- Seats one drive battery on the floor of a radio-controlled buggy; one tray on each side of the car.
- Battery: hard case, 47 wide, 139 long, 42 high, 0.56 kg. A 20 mm hook-and-loop strap goes round its middle.
- Datum: the tray's middle on the floor plate. The 4 mm plate has countersunk 4.5 mm holes at 55 mm ahead and behind, open from below.
- A side frame stands 30 mm from the middle on the outer side.
- The crew lifts the battery's rear end and draws it out backwards on a slope of 27°, with the tray left in place.
- Bumps of about 4 g, so 22 N; damp grass and dirt.
- 40 a year.

Forty trays a year don't pay for a mould, and a folded one would need separate blocks for its screws. Sintered PA12 makes floor, walls and strap way in one piece.

The pocket is 48 x 140, half a millimetre clear all round the battery. With 2.5 mm walls the tray is 53 wide and stays 3.5 mm off the frame. The walls rise only 12 mm past the battery's underside: enough to stop it sliding, low enough to tip it out. The strap does the holding down.

The floor is 12 mm thick because M4 thread-forming screws come up from below. A 14 mm screw leaves 10 mm in the nylon and ends 2 mm short of the battery. A 22 mm channel under the floor passes the strap and leaves 4 mm above it; the side walls are open there too. Two large windows take out floor that carries nothing. The tray is symmetrical, so one piece serves both sides.

The model, in FreeCAD:

```python
"""Battery tray."""

import FreeCAD as App
import Part
from FreeCAD import Vector

TRAY_SCREWS_Y = (-55, 55)
TRAY_FLOOR = 12
TRAY_H = 24
PACK = (47, 139, 42)
SIDES = (-1, 1)
PILOT = {2: 1.6, 3: 2.4, 4: 3.2}  # for thread-forming screws in nylon


def block(xs, ys, zs, r=0):
    spans = [sorted(span) for span in (xs, ys, zs)]
    box = Part.makeBox(*(b - a for a, b in spans), Vector(*(a for a, b in spans)))
    if r:
        upright = [e for e in box.Edges if abs(e.tangentAt(e.FirstParameter).z) > 0.9]
        box = box.makeFillet(r, upright)
    return box


def pilot(size, at, depth):
    return Part.makeCylinder(PILOT[size] / 2, depth, at)


(w, l), floor, wall = (v / 2 + 0.5 for v in PACK[:2]), TRAY_FLOOR, 2.5
tray = block((-w - wall, w + wall), (-l - wall, l + wall), (0, TRAY_H), r=3)
tray = tray.cut(block((-w, w), (-l, l), (floor, TRAY_H)))
tray = tray.cut(block((-w - wall, w + wall), (-11, 11), (0, floor - 4)))  # the strap passes under the floor
for s in SIDES:
    tray = tray.cut(block((s * w, s * (w + wall)), (-11, 11), (0, TRAY_H)))
    tray = tray.cut(block((-w + 3, w - 3), (s * 15, s * 47), (0, floor), r=5))
for y in TRAY_SCREWS_Y:
    tray = tray.cut(pilot(4, Vector(0, y, 0), floor))

result = tray.removeSplitter()
Part.show(result)
```
